- Hides the screws in a seam between two curved covers. Service staff lift it off with a suction cup.
- Opening: 28 × 150 mm with round ends, long axis upright, in a 3 mm wall of 253 mm outer radius. The face should lie flush.
- Datum: the opening's centre and the axis of the curve.
- Behind it on the centreline are four steel M4 screw heads, their tops at radius 247 mm, 21.5 and 46.5 mm above and below centre.
- Ledges at radius 249.95 mm start 5.5 mm from the centreline, on alternate sides.
- Load: its own weight and wiping with disinfectant.
- 600 a year.

Steel screw heads already stand behind the opening, so magnets can hold the cover and nothing needs to show. The piece itself stays plain: 3 mm ABS, cut flat, bent hot to radii of 250 and 253 mm, and painted like the wall around it.

Its 3 mm thickness settles two fits at once. The outer face is flush at 253 mm, and the back at 250 mm leaves exactly 3 mm above the screw heads for glued disc magnets. The back's edges come to rest on the ledges, so a push on either side does not rock it.

The outline is 26.8 × 148.8 mm, which leaves a 0.6 mm gap all round. That takes up the scatter of two bonded covers and a coat of paint. Round ends avoid corners that would show a slight turn.

The model, in FreeCAD:

```python
"""Oval cover."""

import FreeCAD as App
import Part
from FreeCAD import Vector

SKIN_R = 253
WALL = 3
SEAM = 0.6
INNER_R = SKIN_R - WALL
OVAL_W = 28
OVAL_H = 150


def curved_wall(r0, r1, z0, z1, angle):
    """A piece of a cylinder's wall that reaches that angle to each side of +x."""
    section = Part.Face(Part.makePolygon([
        Vector(r0, 0, z0), Vector(r1, 0, z0), Vector(r1, 0, z1), Vector(r0, 0, z1), Vector(r0, 0, z0),
    ]))
    section.rotate(Vector(0, 0, 0), Vector(0, 0, 1), -angle)
    return section.revolve(Vector(0, 0, 0), Vector(0, 0, 1), 2 * angle)


def window(w, h):
    """An upright outline with round ends, extruded along +x through the wall."""
    r = w / 2
    z = h / 2 - r
    outline = Part.Wire([
        Part.LineSegment(Vector(0, r, -z), Vector(0, r, z)).toShape(),
        Part.Arc(Vector(0, r, z), Vector(0, 0, h / 2), Vector(0, -r, z)).toShape(),
        Part.LineSegment(Vector(0, -r, z), Vector(0, -r, -z)).toShape(),
        Part.Arc(Vector(0, -r, -z), Vector(0, 0, -h / 2), Vector(0, r, -z)).toShape(),
    ])
    return Part.Face(outline).extrude(Vector(SKIN_R + 5, 0, 0))


part = curved_wall(INNER_R, SKIN_R, -OVAL_H, OVAL_H, 5)
part = part.common(window(OVAL_W - 2 * SEAM, OVAL_H - 2 * SEAM))

result = part
Part.show(result)
```
